This part holds the status display on the right shoulder of a robotic mower, and a side camera below it. Origin on the lawn under the rear axle; x forward, y left, z up, mm.

The display's light frame has its corners at (174, −213), (330, −211), (330, −52) and (174, −52). Its face passes through (252, −133, 285), falls 0.127 per mm forward and 0.065 per mm to the right. Its rim is 2 thick; the matrix reaches 7 behind the face. Below lies the top cover, at z = 334 − (x + 640)²/13,900 − y²/5,000. The body's right flank rises from y = −230 at z = 140 to a shoulder through (165, −216, 244.6), (250, −221, 229.5) and (328, −222, 215.6), then leans in to the cover's edge.

Three 4.2 tapping screws come from below, seats at (195, −85, 266), (305, −85, 252) and (255, −190, 253). The lead leaves at (205, −135) through a grommet for a 9 mm hole in a 3.5 wall, upper face at z = 280. The camera's panel, x 244 to 314, z 152 to 231, is glued in from behind. Stay inside y = −242 and above z = 140. Rain, sun, 40,000 a year.

Display and camera look in two directions, so the housing is an angled skin: a sloping top, a bevel, and a flank that leans 5 degrees. I mould it in black polycarbonate, which is tough enough for a corner that gets knocked. It must be a UV-stabilised grade, as sun makes the plain one brittle.

The top has a recess 2 mm deep for the light frame's rim, so display and housing end flush. Inside it a ledge about 3 mm wide takes the glue, and a tray below holds the matrix. The tray's floor follows the top cover with a 0.2 mm gap.

The top's skin is 3 mm thick, but 5 mm in a band 4 mm wide round the outside of the tray. The recess reaches just past the tray's wall and takes 2 mm of the skin there. Were the skin 3 mm throughout, the bevel and flank would hang between the cheeks on a web 1 mm thick, which bears a ninth of the full skin's bending load, and a knock could crack it. The band leaves 3 mm under the recess's edge, as much as the rest of the top has. On the other three sides the rim is narrower than the band, so it is 5 mm thick right to its edge.

Three bosses reach down from the tray to the screw seats, so no screw shows. The grommet sits in a thickened ring in the tray's floor, 3.5 mm thick as it needs.

The flank is 2.6 mm thick and has a window for the camera panel, whose edge is glued behind it. The part is drawn upward, so that window needs a slide in the mould. Two cheeks under the overhanging rim close the gaps to the body. They keep 0.5 mm from the body and over 0.4 mm from the top cover's edge; cut to the cover's own outline, they would touch it.

CAD program (FreeCAD, mm):

```python
"""Display housing."""

import math
import FreeCAD as App
import Part
from FreeCAD import Vector

WALL = 3
DRAFT = math.tan(math.radians(1))
BOSS = 8.6
PILOT = 3.3
TOP_APEX_X, TOP_APEX_Z, TOP_RADIUS, TOP_CROWN = -640, 334, 6950, 2500
SHELL_FOOT_Z, NOSE_FOOT_Z = 140, 120
CREASE_Z, CREASE_FALL, CREASE_TOP, BELT_DROP = 274, 0.178, 289, 22
SHELL_ROWS = [
    ((-101, 0), (-93, 0), (-64, 0)),
    ((-97, -62), (-90, -60), (-62, -50)),
    ((-81, -119), (-76, -114), (-51, -94)),
    ((-44, -159), (-40, -151), (-23, -125)),
    ((22, -195), (24, -182), (33, -154)),
    ((90, -221), (92, -203), (100, -178)),
    ((165, -230), (165, -216), (168, -197)),
    ((250, -230), (250, -221), (250, -211)),
    ((330, -230), (328, -222), (326, -215)),
    ((385, -227), (380, -219), (372, -207)),
    ((428, -213), (420, -206), (408, -185)),
    ((467, -184), (456, -181), (433, -160)),
    ((501, -150), (488, -149), (440, -128)),
    ((533, -105), (518, -101), (430, -85)),
    ((548, -55), (531, -52), (417, -40)),
    ((552, 0), (535, 0), (413, 0)),
    ((548, 55), (531, 52), (413, 40)),
    ((533, 105), (518, 101), (416, 85)),
    ((501, 150), (488, 148), (421, 125)),
    ((470, 175), (459, 169), (416, 146)),
    ((430, 187), (424, 180), (397, 156)),
    ((370, 190), (368, 184), (354, 158)),
    ((290, 190), (290, 183), (285, 158)),
    ((210, 190), (210, 181), (210, 157)),
    ((142, 188), (142, 178), (142, 154)),
    ((70, 183), (70, 174), (70, 148)),
    ((4, 173), (5, 164), (10, 138)),
    ((-46, 156), (-42, 148), (-25, 123)),
    ((-81, 119), (-76, 114), (-51, 94)),
    ((-97, 62), (-90, 60), (-62, 50)),
]
DISPLAY_SCREWS = [(195, -85), (305, -85), (255, -190)]
CUP_DEPTH = 13
DISPLAY_LEAD = (205, -135)
DISPLAY_LEAD_Z = 280
PANEL_EDGE = [(1, 0), (3, -55), (10, -98), (30, -131), (70, -151), (120, -171), (172, -191), (250, -209), (326, -214), (372, -206), (408, -184), (437, -157),
              (472, -124), (497, -93), (511, -55), (514, 0), (511, 55), (497, 93), (472, 124), (442, 148), (400, 155), (345, 156), (285, 156), (210, 155),
              (142, 149), (85, 140), (35, 123), (11, 96), (3, 55)]
DISPLAY_PLAN = [(171, -240, 0), (333, -240, 0), (333, -49, 14), (171, -49, 14)]
# planes as (point, normal)
DISPLAY_FACE = (Vector(252, -133, 285), Vector(0.127, -0.065, 1).normalize())
FLANK = (Vector(252, -233.2, 141), Vector(0, -math.cos(math.radians(5)), math.sin(math.radians(5))))
SCREEN = [(174, -213, 3), (330, -211, 3), (330, -52, 11), (174, -52, 11)]
RIGHT_PANEL = [(244, 152, 2), (314, 152, 2), (314, 222, 3), (244, 231, 3)]
CASE_WALL = 3.5
GROMMET_HOLE = 9


def rect(x0, x1, y0, y1, r=0):
    return [(x0, y0, r), (x1, y0, r), (x1, y1, r), (x0, y1, r)]


def outline(corners, z, inset=0.0):
    """A closed wire at height z through corners (x, y, radius), moved inward by inset."""
    if sum(a[0] * b[1] - a[1] * b[0] for a, b in zip(corners, corners[1:] + corners[:1])) < 0:
        corners = corners[::-1]
    points, ends = [Vector(x, y, z) for x, y, _ in corners], []
    for k, (_, _, r) in enumerate(corners):
        here = points[k]
        a = (here - points[k - 1]).normalize()
        b = (points[(k + 1) % len(points)] - here).normalize()
        here = here + Vector(-a.y - b.y, a.x + b.x, 0) * (inset / (1 + a.dot(b)))
        turn = math.atan2(a.cross(b).z, a.dot(b))
        if r:
            r = max(r - inset * math.copysign(1, turn), 0.4)
        reach = r * math.tan(abs(turn) / 2)
        start, end = here - a * reach, here + b * reach
        chord = (start + end) * 0.5
        c = math.cos(turn / 2)
        ends.append((start, chord + (here - chord) * (c / (1 + c)), end, r))
    edges = []
    for (start, middle, end, r), following in zip(ends, ends[1:] + ends[:1]):
        if r:
            edges.append(Part.Arc(start, middle, end).toShape())
        edges.append(Part.LineSegment(end, following[0]).toShape())
    return Part.Wire(edges)


def block(corners, *levels):
    """A drafted solid through one outline at several levels: (height, inset)."""
    return Part.makeLoft([outline(corners, h, inset) for h, inset in levels], True, True)


def tapered(corners, root, tip, inset=0.0, slope=DRAFT):
    """An outline that narrows with its draft from the height root to the height tip."""
    return block(corners, (root, inset), (tip, inset + abs(tip - root) * slope))


def post(x, y, d, tip, root, slope=DRAFT):
    """A boss or core pin, d across at its tip, that widens with its draft toward its root."""
    return Part.makeCone(d / 2, d / 2 + (root - tip) * slope, root - tip, Vector(x, y, tip))


def pilot(x, y, mouth, floor, d=PILOT):
    """The cored hole of a thread-forming screw, d across at its mouth."""
    out, slope = 0.2, DRAFT * 0.6
    return Part.makeCone(d / 2 + out * slope, d / 2 - (floor - mouth) * slope, floor - mouth + out, Vector(x, y, mouth - out))


def behind(plane, depth=0.0):
    """All that lies more than depth behind a plane."""
    point, normal = plane
    space = Part.makeBox(1800, 1800, 900, Vector(-900, -900, -900 - depth))
    space.Placement = App.Placement(point, App.Rotation(Vector(0, 0, 1), normal))
    return space


def crowned(height, x0, x1, y0, y1, deep=330):
    """What lies under the surface z = height(x, y), a parabola both ways."""
    def pole(a, mid, b):
        return a, 2 * mid - (a + b) / 2, b

    xs, ys = (x0, (x0 + x1) / 2, x1), (y0, (y0 + y1) / 2, y1)
    rows = zip(*[pole(*[height(x, y) for x in xs]) for y in ys])
    surface = Part.BezierSurface()
    surface.increase(2, 2)
    for i, (x, row) in enumerate(zip(xs, rows), 1):
        for j, (y, z) in enumerate(zip(ys, pole(*row)), 1):
            surface.setPole(i, j, Vector(x, y, z))
    return surface.toShape().extrude(Vector(0, 0, -deep))


def top_z(x, y, drop=0.0):
    return TOP_APEX_Z - drop - (x - TOP_APEX_X) ** 2 / (2 * TOP_RADIUS) - y ** 2 / (2 * TOP_CROWN)


def under_top(drop=0.0):
    return crowned(lambda x, y: top_z(x, y, drop), -160, 640, -330, 330)


def cup_z(x, y):
    """The floor of a screw cup in the shell's deck."""
    return round(top_z(x, y, WALL) - CUP_DEPTH)


def loop(points, like=None):
    """A smooth closed curve through points, paced as the points of like are spaced."""
    like = like or points
    paces = [0.0]
    for a, b in zip(like, like[1:] + like[:1]):
        paces.append(paces[-1] + (b - a).Length)
    curve = Part.BSplineCurve()
    curve.interpolate(Points=list(points), PeriodicFlag=True, Parameters=paces)
    return Part.Wire([curve.toShape()])


def body(inset=0.0):
    """The outer form of shell and nose, or the same form inset further in: wall, belt, shoulder and deck."""
    columns = []
    for foot, crease, top in SHELL_ROWS:
        foot, top = Vector(*foot, SHELL_FOOT_Z), Vector(*top, top_z(*top, WALL))
        crease = Vector(*crease, min(CREASE_Z - CREASE_FALL * crease[0], CREASE_TOP))
        belt = foot + (crease - foot) * (1 - BELT_DROP / (crease.z - foot.z))
        full = min(max((foot.x - 380) / 130, 0), 1) * 0.85  # toward the nose the wall stands upright under its belt
        belt = belt + Vector(foot.x - belt.x, foot.y - belt.y, 0) * full
        columns.append([foot, belt, crease, top])
    rings = []
    for k, column in enumerate(columns):
        before, after = columns[k - 1], columns[(k + 1) % len(columns)]
        moved = []
        for i, here in enumerate(column):
            along = (after[i] - here).normalize() + (here - before[i]).normalize()
            normals = [along.cross(column[j + 1] - column[j]).normalize() for j in (max(i - 1, 0), min(i, 2))]
            moved.append(here - (normals[0] + normals[1]) * (inset / (1 + normals[0].dot(normals[1]))))
        foot, belt, crease, top = moved
        down, up = foot - belt, top - crease
        rings.append([foot + down * ((NOSE_FOOT_Z - 8 - foot.z) / down.z), belt, crease, top + up * ((311 - 0.125 * top.x - top.z) / (up.z + 0.125 * up.x))])
    form = Part.makeLoft([loop(ring, [c[2] for c in columns]) for ring in zip(*rings)], True, True)
    return form.common(under_top(WALL + inset)).Solids[0]


def sideways(corners, inner, outer, inset=0.0):
    """A window in a flank, from y = inner out to y = outer, that widens outward."""
    window = tapered(corners, -outer, -inner, inset - abs(outer - inner) * DRAFT / 2)
    return window.rotated(Vector(0, 0, 0), Vector(1, 0, 0), 90)


def panel_plan(low, high):
    return Part.Face(loop([Vector(x, y, low) for x, y in PANEL_EDGE])).extrude(Vector(0, 0, high - low))


def display_form(inset=0.0):
    """Inside the display housing's flank, bevel and top."""
    corner = (Vector(252, -218, 276), FLANK[1] + DISPLAY_FACE[1])
    return behind(FLANK, min(inset, 2.6)).common(behind(DISPLAY_FACE, inset)).common(behind(corner, inset - 1.5))


def display_pocket():
    return tapered(SCREEN, 310, 240, 2.8).cut(under_top(-2.5))


def make_display_housing():
    housing = tapered(DISPLAY_PLAN, SHELL_FOOT_Z + 1, 310, -0.8, DRAFT * 0.6).common(display_form())
    # under the overhanging rim: the tray, and the two cheeks that close on the shoulder
    cheeks = [block(rect(x - 1.2, x + 1.2, -240, -180), (205, 0.4), (310, -0.5)) for x in (SCREEN[0][0] + 2.2, SCREEN[1][0] - 2.2)]
    tray = tapered(SCREEN, 310, 240, 0.2).cut(under_top(-0.2))
    band = tapered(SCREEN, 310, 240, -3.8).cut(behind(DISPLAY_FACE, 5))  # thickens the skin round the tray, where the recess takes 2 mm of it
    cover = under_top(-0.2).common(panel_plan(220, 320).translated(Vector(0, -0.5, 0)))  # the top cover, moved outward to clear the cheeks
    shoulder = body(-0.5)
    hollow = display_form(WALL).cut(tray).cut(band)
    for cheek in cheeks:
        hollow = hollow.cut(cheek.cut(shoulder).cut(cover))
    housing = housing.cut(hollow)
    housing = housing.cut(display_pocket())
    housing = housing.cut(tapered(SCREEN, 310, 240, -0.4).cut(behind(DISPLAY_FACE, 2)))
    housing = housing.cut(sideways(RIGHT_PANEL, -218, -240))
    # screw bosses, and the seat of the lead's grommet
    housing = housing.fuse([post(x, y, BOSS, cup_z(x, y), top_z(x, y) + 1.3, DRAFT * 0.6) for x, y in DISPLAY_SCREWS])
    housing = housing.cut([pilot(x, y, cup_z(x, y), top_z(x, y) - 0.5) for x, y in DISPLAY_SCREWS])
    housing = housing.fuse(post(*DISPLAY_LEAD, 16, DISPLAY_LEAD_Z - CASE_WALL, DISPLAY_LEAD_Z + 0.6))
    housing = housing.cut(post(*DISPLAY_LEAD, 13.4, DISPLAY_LEAD_Z, 290))
    return housing.cut(Part.makeCylinder(GROMMET_HOLE / 2, 20, Vector(*DISPLAY_LEAD, 270)))


result = make_display_housing()
Part.show(result)
```
